In the gearbox of a toy ride, one double gear links two gears that share a parallel shaft.
- Datum: the housing's parting plane on this gear's own fixed steel spindle, 1.5 mm thick; z up. The other shaft is 11.25 mm away.
- Driver: 9 teeth, module 0.5, 20°, profile shift +0.35, from z = −3.1 to 2.65.
- Driven: 36 teeth, shift −0.35, from z = 2.7 to 7.5. Both are acetal.
- Below on the same spindle another gear's face ends at z = −2.55. The housing's ceiling is at 7.7, with a well 4.4 mm wide and 0.3 mm deep round the spindle, which clears a gate's stub.
- The motor's pinion lies under this gear from 7.25 mm radius outward, its teeth reaching up to z = −0.25.
- It turns at 200 rpm both ways, greased. At overload the driven gear takes 21 N at its teeth and the driver gives about 6 N.
- 50,000 a year.

The shaft distance and the mating teeth call for 36 teeth on one side and 9 on the other. What is left to settle is where they sit and how wide they are.

The large wheel must pass over the motor's pinion and under the driven gear. It runs from z = 0.2 to 2.4, which leaves 0.45 mm below and 0.3 mm above. A plain hub of 3.6 mm carries it down to −2.5, where it rests on the gear below.

The wheel's 2.2 mm face takes 6 N. The small gear uses the driven gear's full 4.8 mm for 21 N. With all of that on one tooth tip, 6 × 21 × 1.05 / (4.8 × 0.74²) gives about 50 MPa at the root. That is close to damp nylon's yield and has to be tested.

PA6 is tough under shocks and runs well against acetal. The bore is 1.65 mm. The mould parts between wheel and small gear, and the gate sits on the top face, away from the teeth.

The part in FreeCAD (millimetres):

```python
"""Second cluster gear."""

import FreeCAD as App
import Part
from FreeCAD import Vector
from math import acos, cos, pi, radians, sin, tan

PRESSURE = radians(20)
MODULE = 0.5
PINION_TEETH = 9
WHEEL_TEETH = 36
SHIFT, PINION_ADDENDUM, WHEEL_ADDENDUM, BACKLASH = 0.35, 0.85, 0.95, 0.05
SPINDLE_BORE = 1.65
SPINDLE_POST = 3.6
SECOND_Z = -2.5
SECOND_WHEEL_Z = 0.2
SECOND_FACE = 2.2
GEARS_TOP = 7.5


def polar(radius, angle):
    return Vector(radius * cos(angle), radius * sin(angle), 0)


def tooth_half_angle(radius, module, teeth, shift):
    """Half the angle that an involute tooth takes up at that radius."""
    slant = acos(min(module * teeth / 2 * cos(PRESSURE) / radius, 1))
    return (pi / 2 + 2 * shift * tan(PRESSURE) - BACKLASH / module) / teeth + (tan(PRESSURE) - PRESSURE) - (tan(slant) - slant)


def gear_outline(module, teeth, shift=0, addendum=1, dedendum=1.25):
    """Spur teeth of 20 degrees, the first on +x."""
    pitch_radius, step = module * teeth / 2, 2 * pi / teeth
    root, tip = pitch_radius + module * (shift - dedendum), pitch_radius + module * (shift + addendum)
    base = pitch_radius * cos(PRESSURE)
    foot = base if base > root + 0.2 * module else root
    flank = [(r, tooth_half_angle(r, module, teeth, shift)) for r in (foot, (foot + tip) / 2, tip)]
    edges = []
    for k in range(teeth):
        rise = [polar(r, k * step - a) for r, a in flank]
        fall = [polar(r, k * step + a) for r, a in reversed(flank)]
        gap = [polar(root, k * step + flank[0][1]), polar(root, (k + 1) * step - flank[0][1])]
        if foot > root:
            gap = [fall[-1], *gap, polar(foot, (k + 1) * step - flank[0][1])]
        edges += [Part.Arc(*rise).toShape(), Part.LineSegment(rise[-1], fall[0]).toShape(), Part.Arc(*fall).toShape()]
        edges += [Part.LineSegment(a, b).toShape() for a, b in zip(gap, gap[1:])]
    return Part.Face(Part.Wire(edges))


def pinion_outline():
    return gear_outline(MODULE, PINION_TEETH, SHIFT, PINION_ADDENDUM)


def wheel_outline():
    return gear_outline(MODULE, WHEEL_TEETH, -SHIFT, WHEEL_ADDENDUM)


post = Part.makeCylinder(SPINDLE_POST / 2, SECOND_WHEEL_Z - SECOND_Z, Vector(0, 0, SECOND_Z))
wheel = wheel_outline().translated(Vector(0, 0, SECOND_WHEEL_Z)).extrude(Vector(0, 0, SECOND_FACE))
pinion = pinion_outline().translated(Vector(0, 0, SECOND_WHEEL_Z + SECOND_FACE)).extrude(
    Vector(0, 0, GEARS_TOP - SECOND_WHEEL_Z - SECOND_FACE)
)
bore = Part.makeCylinder(SPINDLE_BORE / 2, GEARS_TOP - SECOND_Z + 2, Vector(0, 0, SECOND_Z - 1))
gear = post.fuse(wheel).fuse(pinion).cut(bore).removeSplitter()

result = gear
Part.show(result)
```
